Each of two tiny servos lies with one flat side bonded to a 2 mm square carbon tube. Glue on that side alone could creep, so each servo's upper end needs something to push against. 40 a year.

Datum: the tube's axis.
- Servo case: from 1.0 to 7.2 mm off the axis, 16 mm wide, with a flat upper end.
- Force: a stalled servo pushes or pulls its rod with up to 1.6 N along the tube.
- Room: above the lower servo's end, the other servo starts after 3.5 mm, on another side of the tube. One design serves both.
- The tube may not be drilled. The piece slides on from the tail end and is bonded before the servo comes.
- The whole craft weighs 26 g.

The room along the tube sets the height: 3 mm, which leaves 0.5 mm below the upper servo. Within that, a collar 3.8 mm square grips the tube, and a flat lug reaches out over the servo's end.

The lug is 6 mm wide and 5.8 mm deep, just inside the case's 6.2 mm, so about 34 mm² can be bonded. It is 1.2 mm thick. With 1.6 N at its middle, 2.2 mm from the collar, the stress is 3.5 / 1.44 = 2.4 MPa, which is little for a printed resin.

Resin printing makes the small square hole without a tool. It is 2.2 mm wide, with eight fine ribs that touch the tube and keep the bracket square while the glue sets. A lead-in at the end away from the lug helps it onto the tube.

The model, in CadQuery:

```python
"""Servo bracket. A collar with a lug, which the servo's end is bonded against."""

import cadquery as cq

FUSELAGE_SIDE = 2
FUSELAGE_CORNER = 0.15
CRUSH_R, CRUSH_PITCH = 0.2, 1.2  # ribs that square a printed fitting on the tube
SLIP = 0.2  # play of a bonded seat that is printed or laser-cut
LEAD_IN = 0.2
SERVO_THICK = 6.2
BRACKET_HEIGHT, BRACKET_WIDTH, BRACKET_THICK = 3, 6, 1.2
FITTING_WALL = 0.8
SERVO_OFFSET = (FUSELAGE_SIDE + SERVO_THICK) / 2
FUSELAGE_HOLE = FUSELAGE_SIDE + SLIP
COLLAR_SIDE = FUSELAGE_HOLE + 2 * FITTING_WALL


def fuselage_hole(depth):
    """A printed seat with a lead-in at z = 0. Eight crush ribs square it on the tube, and the glue lies between them."""
    ribs = FUSELAGE_SIDE + 2 * CRUSH_R
    hole = (
        cq.Workplane("XY")
        .rect(FUSELAGE_HOLE, FUSELAGE_HOLE)
        .extrude(-depth)
        .edges("|Z")
        .fillet(FUSELAGE_CORNER)
    )
    for pitches in ((ribs, CRUSH_PITCH), (CRUSH_PITCH, ribs)):
        hole = hole.cut(
            cq.Workplane("XY").rarray(*pitches, 2, 2).circle(CRUSH_R).extrude(-depth)
        )
    lead_in = (
        cq.Workplane("XY")
        .rect(FUSELAGE_HOLE + 2 * LEAD_IN, FUSELAGE_HOLE + 2 * LEAD_IN)
        .workplane(offset=-2 * LEAD_IN)
        .rect(FUSELAGE_HOLE - 2 * LEAD_IN, FUSELAGE_HOLE - 2 * LEAD_IN)
        .loft(ruled=True)
    )
    return hole.union(lead_in)


collar = (
    cq.Workplane("XY")
    .rect(COLLAR_SIDE, COLLAR_SIDE)
    .extrude(BRACKET_HEIGHT)
    .edges("|Z")
    .fillet(1)
)
lug = (
    cq.Workplane("XY")
    .center(0, SERVO_OFFSET)
    .rect(BRACKET_WIDTH, SERVO_THICK - 2 * LEAD_IN)
    .extrude(BRACKET_THICK)
    .edges("|Z")
    .fillet(1)
)
bracket = collar.union(lug).cut(
    fuselage_hole(BRACKET_HEIGHT).translate((0, 0, BRACKET_HEIGHT))
)

result = bracket
```
